The squeezing lever of a ventilator swings on this pin, to and fro through 27 degrees, up to 25 breaths a minute.

Taking the front face of the front cheek as zero, two plastic cheeks stand 55 mm over both, with a 17.6 mm gap in the middle. Their holes are reamed to 16 mm in line. The lever fills the gap and carries two filled-nylon bushes of 16 mm bore, which should turn on the pin without grease. The pin itself must not turn in the cheeks.

The load is up to 220 N across the pin, in the gap. The pin goes in from the front and must come out again undamaged when the lever is removed. There are 15 mm free behind the rear cheek. The machine is wiped with alcohol. We make 30 machines a year, with one pin each.

With 220 N in the middle of a 17.6 mm gap, the pin bends by 220 × 17.6/4 = 970 N mm. On a 15.85 mm shank that is 2.5 MPa, so plastic is enough. Acetal runs dry on the nylon bushes and doesn't rust after wiping. It is turned from bar.

The shank is 0.15 mm under the 16 mm holes, so it slides through both cheeks and the bushes. Only the first 6 mm under the head are larger, at 16.09 mm. They press into the front cheek and keep the pin from turning.

A domed head, 25 mm across and 3 thick, stops it at the front. Behind the rear cheek a 15.2 mm groove takes a standard 16 mm circlip, with 0.5 mm of end play. The pin ends 4 mm behind the cheek, and a chamfer leads it in.

Only 15 − 4 = 11 mm are free behind the pin's end, too little for a hammer and drift, and a smooth head would give no hold. So the head has an M5 thread in its middle, 12 mm deep. Once the circlip is off, a screw through a broad washer and a tube set over the head draws the pin out to the front, undamaged. The thread reaches 12 − 3 = 9 mm into the shank and ends inside the front cheek, short of the gap where the pin bends.

The model, in FreeCAD:

```python
"""Pivot pin."""

import FreeCAD as App
import Part
from FreeCAD import Vector

CHEEKS_W = 55
PIVOT_D, PIVOT_PLAY, PIVOT_HEAD, PIVOT_HEAD_H, PIVOT_HEAD_R, PIVOT_TAIL = 16, 0.15, 25, 3, 2.5, 4
PIVOT_GRIP, PIVOT_GRIP_L = 0.09, 6  # a short press seat under the head keeps the pin from turning
PIVOT_CLIP = dict(t=1, groove=15.2)  # DIN 471 16 x 1
CLIP_PLAY, PIVOT_END_PLAY = 0.1, 0.5
LEAD_IN = 0.5
PIVOT_THREAD, PIVOT_THREAD_L = 5, 12  # M5 in the head, drawn at its outside diameter; a screw draws the pin out by it
PIVOT_GROOVE = CHEEKS_W + PIVOT_END_PLAY
PIVOT_L = CHEEKS_W + PIVOT_TAIL


def turned(*profile):
    """Revolves a half section of (radius, z) about z."""
    points = [Vector(x, 0, z) for x, z in profile]
    half = Part.Face(Part.makePolygon(points + points[:1]))
    return half.revolve(Vector(0, 0, 0), Vector(0, 0, 1), 360)


r, groove = (PIVOT_D - PIVOT_PLAY) / 2, PIVOT_CLIP["groove"] / 2
seat, groove_end = (PIVOT_D + PIVOT_GRIP) / 2, PIVOT_GROOVE + PIVOT_CLIP["t"] + CLIP_PLAY
pin = turned((0, -PIVOT_L), (r - LEAD_IN, -PIVOT_L), (r, LEAD_IN - PIVOT_L), (r, -groove_end), (groove, -groove_end), (groove, -PIVOT_GROOVE), (r, -PIVOT_GROOVE),
             (r, -PIVOT_GRIP_L - 1), (seat, -PIVOT_GRIP_L), (seat, 0), (PIVOT_HEAD / 2, 0), (PIVOT_HEAD / 2, PIVOT_HEAD_H), (0, PIVOT_HEAD_H))
pin = pin.makeFillet(PIVOT_HEAD_R, [e for e in pin.Edges if abs(e.CenterOfMass.z - PIVOT_HEAD_H) < 1e-4])
pin = pin.cut(Part.makeCylinder(PIVOT_THREAD / 2, PIVOT_THREAD_L, Vector(0, 0, PIVOT_HEAD_H), Vector(0, 0, -1)))

result = pin
Part.show(result)
```
